- Makes the left wing of a toy rover (left as seen from the front) look like a blue solar panel. It carries no load, but fingers will rub it and pick at its edge.
- It lies in a recess 0.5 mm deep in a white ABS wing.
- The recess's corners, in mm from the toy's centre line (x) and from a line 7 mm ahead of the rear axle (y, toward the tail): (-27.8, 13.3), (-31.5, 13.3), (-31.5, 16.6), (-40.2, 16.6), (-45.6, 11.2), (-45.6, -34.4), (-35.5, -45.8), (-31.5, -45.8), (-31.5, -41.2), (-27.8, -41.2).
- Placed by hand, without a jig.
- Strong sun, dry use.
- 100,000 a year, at the lowest cost.

Colour on a white moulding can be painted, moulded in a second shot or stuck on. For a flat panel, a sticker is the cheapest and needs no masking. I use self-adhesive blue PET film, which resists rubbing better than paper.

The outline follows the recess about 0.3 mm inside it. That is enough for placing by hand, and the recess itself then guides the sticker, notches included. The result is 17.2 mm wide and 61.8 mm long.

At 0.2 mm thick, the film lies 0.3 mm below the wing's surface, so a fingernail meets the rim before it meets the film's edge.

All corners are rounded by 0.6 mm, since a round corner is harder to lift and easy to bend into a steel rule.

CAD program (OpenSCAD, mm):

```openscad
// Left sticker.

$fn = 96;

STICKER_T = 0.2;
STICKER_OUTLINE = [
    [28.1, 13.0], [31.8, 13.0], [31.8, 16.3], [40.0, 16.3], [45.3, 11.0],
    [45.3, -34.3], [35.3, -45.5], [31.8, -45.5], [31.8, -40.9], [28.1, -40.9]
];

DIE_CORNER_R = 0.6;  // of die-cut pieces

// An outline with its outer and inner corners rounded.
module plan(points, corner) {
    offset(r = -corner)
        offset(r = 2 * corner)
            offset(delta = -corner)
                polygon(points);
}

module right_sticker() {
    linear_extrude(height = STICKER_T)
        plan(STICKER_OUTLINE, corner = DIE_CORNER_R);
}

module left_sticker() {
    mirror([1, 0, 0])
        right_sticker();
}

left_sticker();
```
